This plate hangs one end of a concrete screed's blade on its carrier and also holds the arm of a laser mast. Take the carrier's 16 mm pin as datum; the plate must turn on it by a few degrees as the blade tilts. Behind the plate are two 14 mm pads, 40 mm above and below the pin, and a spring ring round the pin presses the plate on them with 2 kN.

In front lies the blade's box section, from 99 to 32 mm down, with M8 bolts 66 mm down, 65 mm inboard and 75 mm outboard. The mast's arm, a 40 mm square aluminium tube, meets the rear face 138 mm outboard and 47 mm down. Concrete pushes this end of the blade back with up to 1.36 kN. Yearly need is 200, and the part should be light.

The plate has to be flat and stiff, since any flexing here tilts the mast and falsifies the laser reading. It is 8 mm 5052-H32, laser cut, and the mast's aluminium arm can be welded straight to it.

Between the pads the spring bends it with 2 kN x 80 mm / 4 = 40 N m. At the pin the plate is about 165 mm wide without the hole, which gives 23 MPa. The lower pad stands right behind the blade's box, so the push from the concrete passes into that pad.

The outline rises 54 mm above the pin to cover the upper pad and reaches 165 mm outboard, leaving 7 mm beside the mast's arm for the weld. The pin's hole is 16.4 mm, so the plate turns freely while the pads hold it square. Two 9 mm holes take the blade's bolts.

CAD program (CadQuery, mm):

```python
"""Hanger."""

import cadquery as cq

CLEAR = {3: 3.2, 4: 4.5, 5: 5.5, 6: 6.6, 8: 9, 12: 13}
SLIP = 0.4  # play of the pin in its hole
PIN_D = 16
UPRIGHT_Y = 755
BLADE_BOX_Z = (68, 135)
HANGER_T, HANGER_PIN_Z, HANGER_BOLTS, HANGER_BOLT_Z = 8, 167, (-65, 75), 101
CARRIER_Z = (113, 221)
MAST_Y = 950
MAST_POST = 40
CLAMP_PLATE_T = 8
PIPE_CLAMP_H = 58
MAST_POST_Y = MAST_Y - PIPE_CLAMP_H / 2 - CLAMP_PLATE_T - MAST_POST / 2

low, high, out = BLADE_BOX_Z[0] + 4, CARRIER_Z[1], MAST_POST_Y - UPRIGHT_Y + 27
corners = [
    (HANGER_BOLTS[0] - 16, low),
    (out, low),
    (out, 148),
    (24, high),
    (-24, high),
    (HANGER_BOLTS[0] - 16, 115),
]

plate = (
    cq.Workplane("XY", origin=(0, -HANGER_PIN_Z, 0))
    .polyline(corners)
    .close()
    .extrude(HANGER_T / 2, both=True)
    .edges("|Z and (not (>X or <Y))")
    .fillet(12)
    .edges("|Z and (>X or <Y)")
    .fillet(8)
    .faces(">Z")
    .workplane(origin=(0, 0, 0))
    .hole(PIN_D + SLIP)
    .pushPoints([(u, HANGER_BOLT_Z - HANGER_PIN_Z) for u in HANGER_BOLTS])
    .hole(CLEAR[8])
)

result = plate
```
